A round pedestal carries a slewing column. Its outer wall stands on a floor plate and holds a deck. Heights are from the wall's foot, angles from the middle of the drive bay.

- The deck, 669.8 mm in diameter, sits inside at 423 to 453 mm.
- The bay's two cheeks have outer faces 240 mm apart. The wall stops at them.
- A lid lies on top at 510 mm, held by M5 screws on a 340 mm radius at 60°, 120°, 180°, 240° and 300°.
- Hands and a spanner must reach the deck's underside at 225°.
- An M16 cable gland enters at 255°, 375 mm up.
- Loads: 4.3 kN m tilting, 3.6 kN m slewing torque. Count on the wall alone for the torque.
- Eight M20 floor anchors stand on a 400 mm square grid, four at 400 mm radius and four at 566 mm.
- 60 needed yearly, for dusty indoor use.

Torque sets the wall, because the bay leaves the cylinder open over 42°. Taken as an open strip, at the height of the access window it has 1,697 mm of 10 mm plate. The stress is 3.6 kN m × 10 / (1,697 × 10³ / 3) = 64 MPa. A 6 mm wall would see 177 MPa, above the 136 MPa or so at which S235 yields in shear. Tilting adds about 2 MPa.

The blank is laser cut and rolled to 690 mm outside and 670 mm inside, so it can be pulled tight round the deck. It is 510 mm high.

The window at 225° is 200 mm high and 32° wide, about 190 mm along the arc. Four M6 threads beside its corners take a hatch. The 10 mm edge also takes the lid's five M5 threads directly, with 2.5 mm of steel on each side. Threads and the gland's hole are made in a jig after rolling.

The part in CadQuery (millimetres):

```python
"""Pedestal shell, its foot on z = 0 and x toward the middle of the bay. The heights named below count from the floor, FLOOR_T under the foot."""

import math
import cadquery as cq

SLEW = -82
BAY_HEADING = 148
FLOOR_T = 25
SHELL_R, WALL, SHELL_TOP = 345, 10, 535
BAY_W = 220
SERVICE_ANGLE, SERVICE_SPAN, SERVICE_Z, SERVICE_LAP = 225, 32, (180, 380), 20  # window to the deck's underside, and how far its hatch laps over the wall
SLEW_DOG_ANGLES = (-45, 45, 90, 135, -135, -90)  # only the first is used here, to place the cable gland
PITCH = {5: 0.8, 6: 1, 8: 1.25, 10: 1.5, 12: 1.75, 16: 2, 20: 2.5}


def both(v, about=0):
    return about - v, about + v


def polar(r, angle, z=0):
    return cq.Vector(r * math.cos(math.radians(angle)), r * math.sin(math.radians(angle)), z)


def seat(angle, z):
    """A place on the shell's outer face, with its z pointing out of the face."""
    return cq.Workplane(cq.Plane(polar(SHELL_R, angle, z - FLOOR_T), (0, 0, 1), polar(1, angle)))


def drill(d, places, depth):
    return places.circle(d / 2).extrude(-depth)


def tap(m, places, depth):
    """A blind thread over its core hole."""
    core = drill(round(m - PITCH[m] + 0.01, 1), places, depth + 3 * PITCH[m])
    return drill(m, places, depth).union(core)


INNER_R = SHELL_R - WALL
BAY_ANGLE = math.degrees(math.asin((BAY_W / 2 + WALL) / INNER_R))
SERVICE_SPREAD = SERVICE_SPAN / 2 + math.degrees(SERVICE_LAP / SHELL_R)
STOP_ANGLE = (SLEW + SLEW_DOG_ANGLES[0] + 180 - BAY_HEADING) % 360


def rolled(radii, heights, angles):
    return (
        cq.Workplane("XZ")
        .moveTo(radii[0], heights[0])
        .lineTo(radii[1], heights[0])
        .lineTo(radii[1], heights[1])
        .lineTo(radii[0], heights[1])
        .close()
        .revolve(angles[1] - angles[0], (0, 0, 0), (0, 1, 0))
        .rotate((0, 0, 0), (0, 0, 1), angles[0])
    )


def make_pedestal_shell():
    shell = rolled((INNER_R, SHELL_R), (0, SHELL_TOP - FLOOR_T), (BAY_ANGLE, 360 - BAY_ANGLE))
    shell = shell.cut(rolled((INNER_R - 1, SHELL_R + 1), [z - FLOOR_T for z in SERVICE_Z], both(SERVICE_SPAN / 2, SERVICE_ANGLE)))

    shell_screws = cq.Workplane("XY", origin=(0, 0, SHELL_TOP - FLOOR_T)).polarArray(SHELL_R - WALL / 2, 60, 240, 5)
    shell = shell.cut(tap(5, shell_screws, 11))

    for a in both((SERVICE_SPAN / 2 + SERVICE_SPREAD) / 2, SERVICE_ANGLE):
        for z in SERVICE_Z:
            shell = shell.cut(drill(6, seat(a, z), WALL + 1))

    return shell.cut(drill(16, seat(STOP_ANGLE - 10, 400), WALL + 1))


result = make_pedestal_shell()
```
